Springs push this part against the lining of a motor brake, at radii of 32 to 44 mm, with 380 N; a magnet, or two studs pulled by hand, draws it back by 0.3 to 0.6 mm. Round the motor's axis, with angles counter-clockwise from a lead tube seen from the magnet, it slides on three 5 mm pins at 50 mm radius (60, 180, 300 degrees), clears three 10 mm springs there (80, 200, 320), the 6 mm tube at 49 mm and a 15 mm shaft, and holds the M5 studs at 16.5 mm (150, 330), each pulling up to 0.53 kN. It passes 5 Nm to the pins and about 0.85 mWb outward from a pole of 22 mm radius, inside a rubber band of 56.4 mm radius; yearly need, 5,000.

The magnet needs a plate that carries flux, so it is mild steel, blanked from sheet and ground on both faces to suit a gap of only 0.3 mm.

The thickness is 5.6 mm. At the pole's edge the flux density is 0.85 mWb / (2 pi x 22 x 5.6 mm2) = 1.1 T, which mild steel carries without saturating. It also gives the M5 studs seven turns of thread.

Three notches, 12 mm wide, let the fixed springs through with 1 mm all round. They end at 44 mm radius, where the lining ends, so the rubbing face stays whole. The pin holes are 5.3 mm, free enough to slide, and a 7 mm hole clears the lead tube. These holes lie about 2.4 mm from the rim, too close to punch through such thick sheet, so they are drilled.

The 23 mm bore clears the shaft by 4 mm. At 55 mm radius the rim stays 1.4 mm inside the band.

The model, in FreeCAD:

```python
"""Pressure plate."""

from math import cos, radians, sin
import FreeCAD as App
import Part
from FreeCAD import Vector

LEVER_ANGLE = 60
BRAKE_STUD_R = 50
LEAD_R = 49
LEAD_D = 7
PULL_R = 16.5
PLATE_R = 55
PLATE_T = 5.6
PLATE_BORE = 23
NOTCH_W = 12


def around(radius, count, start=0):
    return [Vector(radius * cos(a := radians(start + 360 * k / count)), radius * sin(a), 0) for k in range(count)]


STUD_START = LEVER_ANGLE + 20  # angle of the first fixed spring, and of its notch
GUIDE_PINS = around(BRAKE_STUD_R, 3, STUD_START - 20)
PULL_STUDS = around(PULL_R, 2, LEVER_ANGLE + 90)
thickness = PLATE_T
guide_hole = 5.3
pull_hole = 5

# Notch on +x, round at its inner end and open at the rim
r = NOTCH_W / 2
inner, outer = BRAKE_STUD_R, BRAKE_STUD_R + NOTCH_W
arc = Part.Arc(Vector(inner, r, 0), Vector(inner - r, 0, 0), Vector(inner, -r, 0)).toShape()
sides = Part.makePolygon([Vector(inner, -r, 0), Vector(outer, -r, 0), Vector(outer, r, 0), Vector(inner, r, 0)])
notch = Part.Face(Part.Wire([arc] + sides.Edges)).extrude(Vector(0, 0, thickness))

# Plate with its first notch on +x, then turned to the fixed springs
plate = Part.makeCylinder(PLATE_R, thickness)
plate = plate.cut(Part.makeCylinder(PLATE_BORE / 2, thickness))
plate = plate.cut([notch.rotated(Vector(0, 0, 0), Vector(0, 0, 1), 120 * k) for k in range(3)])
plate = plate.rotated(Vector(0, 0, 0), Vector(0, 0, 1), STUD_START)

holes = []
for places, d in ((GUIDE_PINS, guide_hole), (PULL_STUDS, pull_hole), ([Vector(LEAD_R, 0, 0)], LEAD_D)):
    for place in places:
        holes.append(Part.makeCylinder(d / 2, thickness, place))

result = plate.cut(holes)
Part.show(result)
```
